Under the drone's belly we need a part that holds the spray lance at two places and passes the jet's thrust into the body. Datum: the belly's flat underside on the centre line, x forward.

The belly offers five M3 threads: at x = -104, y = 0, and at x = -50 and 32, y = ±14. It ends near x = -110. The lance's axis runs 28 mm below. Its tail is held by a block 24 mm long and 16 mm wide, centred at x = -153, with two M4 threads facing up at x = -159 and -147. A clamp 16 mm long sits at x = 55; its two M4 screws come up from below at y = ±14 and need a thread.

Two drain holes at x = -76 and 15 open into grooves 4 mm long and 22 mm wide. Cover the holes, but leave the grooves' ends open. A knock pushes the lance back with 75 N, all of it through the tail block. Water and detergent everywhere; 600 a year.

All the fixing points lie in one plane, so a flat plate does the job: 6061-T6, 4.76 mm thick, laser-cut, then drilled and anodised. That thickness gives the clamp's M4 screws more than one diameter of thread without nuts.

The 75 N act about 25.6 mm below the plate's middle, which bends the free tail with 1.9 N m. At the tail block's front screw, 11.5 mm of width remain beside the hole, and the stress is about 44 MPa. A 16 mm strip is therefore enough, and it matches the tail block.

The strip widens to 40 mm only where paired screws need it, at x = -50 and from x = 25 to the front end at 63. At both drains it stays 16 mm wide, so it hides the hole while 3 mm of groove stays open on each side. Corners are rounded by 3 mm. The holes are 3.4 mm for the belly's screws and 4.5 mm for the tail block's.

CAD program (CadQuery, mm):

```python
"""Lance carrier: z = 0 is the plate's lower face; its upper face, at z = PLATE_T, lies against the belly."""

import cadquery as cq

SIDES = (1, -1)  # left, right
PLATE_T = 4.76
CLAMP_X = (55, 212)
CLAMP_L = 16
CLAMP_Y = 14
INLET_X = -153
INLET_L = 24
INLET_SCREWS = [(INLET_X + s * INLET_L / 4, 0) for s in SIDES]
CARRIER_W = 16
CARRIER_SCREWS = [(-104, 0), (-50, 14), (-50, -14), (32, 14), (32, -14)]


carrier = cq.Workplane("XY")
for x0, x1, width in ((INLET_X - INLET_L / 2, CLAMP_X[0], CARRIER_W), (-56, -44, 40), (25, CLAMP_X[0] + CLAMP_L / 2, 40)):
    carrier = carrier.moveTo((x0 + x1) / 2, 0).rect(x1 - x0, width).extrude(PLATE_T)

carrier = (
    carrier.edges("|Z")
    .fillet(3)
    .faces(">Z")
    .workplane(origin=(0, 0, 0))
    .pushPoints(CARRIER_SCREWS)
    .hole(3.4)
    .pushPoints(INLET_SCREWS)
    .hole(4.5)
    .pushPoints([(CLAMP_X[0], s * CLAMP_Y) for s in SIDES])
    .hole(4)
)

result = carrier
```
